An air cylinder balances a robot's arm by pulling on this pin, which stands out from a 22 mm thick aluminium flange, 78 mm from the shoulder's axis. The cylinder's rod eye is 17 mm wide with a 16 mm bronze bush, its centre is 28 mm from the flange's face, and it pulls up to 1,750 N across the pin while swinging to and fro with every stroke of the arm. A fixed plate lies 70 mm from the same face, the pin must be replaceable from the front, and 30 a year are needed.

The pin is a cantilever with a bearing on its end. I turn it from 42CrMo4, and harden and grind only the journal, 15.98 mm in diameter, where the bronze rubs. Pressure there is 1,750 / (16 × 16) = 6.8 MPa.

It screws into the flange with an M16 thread that ends 21.5 mm deep, half a millimetre short of the flange's back. A 30 mm collar seats on the face and takes the bending. Even if that seat did nothing, the 13 mm relief at the start of the thread would see 1,750 × 32 / 216 = 260 MPa, which this steel carries.

The collar is 19 mm long, which sets the eye at its distance. The journal is 18 mm, so a washer on the M5 end screw keeps the 17 mm eye on without pinching it. A 6 mm blind hole in the collar's side takes a pin spanner, since the round pin has no flats. The bush's friction, about 0.1 × 1,750 N × 8 mm = 1.4 N m, tugs at the thread both ways with every stroke, so the pin goes in with medium threadlocker and is tightened to 50 N m, which also keeps the collar on its seat. The end screw gets threadlocker too.

CAD program (CadQuery, mm):

```python
"""Shoulder lever pin."""

import cadquery as cq

ARM_PLANE = -160  # the middle of the arm, along the shoulder axis from the middle of the fixed plate
PLAY = 0.04  # off a shaft or spigot that slides into its bore
LEAD = 0.5  # lead-in chamfers
CYLINDER_Z = 50
EYE = 16
LEVER_PIN = dict(d=16, collar=30, stud=21.5, relief=4, end_screw=5, tommy=(6, 9))
ARM_WIDTH = 120
ARM_NEAR = ARM_PLANE + ARM_WIDTH / 2
ARM_FLANGE = 22
ARM_FACE = ARM_NEAR + ARM_FLANGE


def lever_journal(seat):
    """Diameter, start and end; z = 0 is the face that the pin is screwed into, this far from the middle of the fixed plate."""
    return LEVER_PIN["d"] - PLAY / 2, seat - CYLINDER_Z - EYE / 2 - 1, seat - CYLINDER_Z + EYE / 2 + 1


seat = -ARM_FACE

p, (journal, start, end) = LEVER_PIN, lever_journal(seat)
d, depth = p["tommy"]
floor = p["collar"] / 2 - depth

stud = (
    cq.Workplane("XY", origin=(0, 0, -p["stud"]))
    .circle(p["d"] / 2)
    .extrude(p["stud"] - p["relief"])
    .edges("%CIRCLE")
    .chamfer(LEAD)
    .faces(">Z")
    .workplane()
    .circle((p["d"] - 3) / 2)
    .extrude(p["relief"])
)
collar = cq.Workplane("XY").circle(p["collar"] / 2).extrude(start).edges("%CIRCLE").chamfer(LEAD)
spigot = (
    cq.Workplane("XY", origin=(0, 0, start))
    .circle(journal / 2)
    .extrude(end - start)
    .faces(">Z")
    .edges()
    .chamfer(LEAD)
)

# for a pin spanner
tommy_hole = (
    cq.Workplane("XY", origin=(0, 0, start / 2))
    .polyline([(floor - 0.29 * d, 0), (p["collar"], 0), (p["collar"], d / 2), (floor, d / 2)])
    .close()
    .revolve(360, (0, 0), (1, 0))
)

result = (
    collar.union(stud)
    .union(spigot)
    .cut(tommy_hole)
    .faces(">Z")
    .workplane(origin=(0, 0, end))
    .hole(p["end_screw"], 12)
)
```
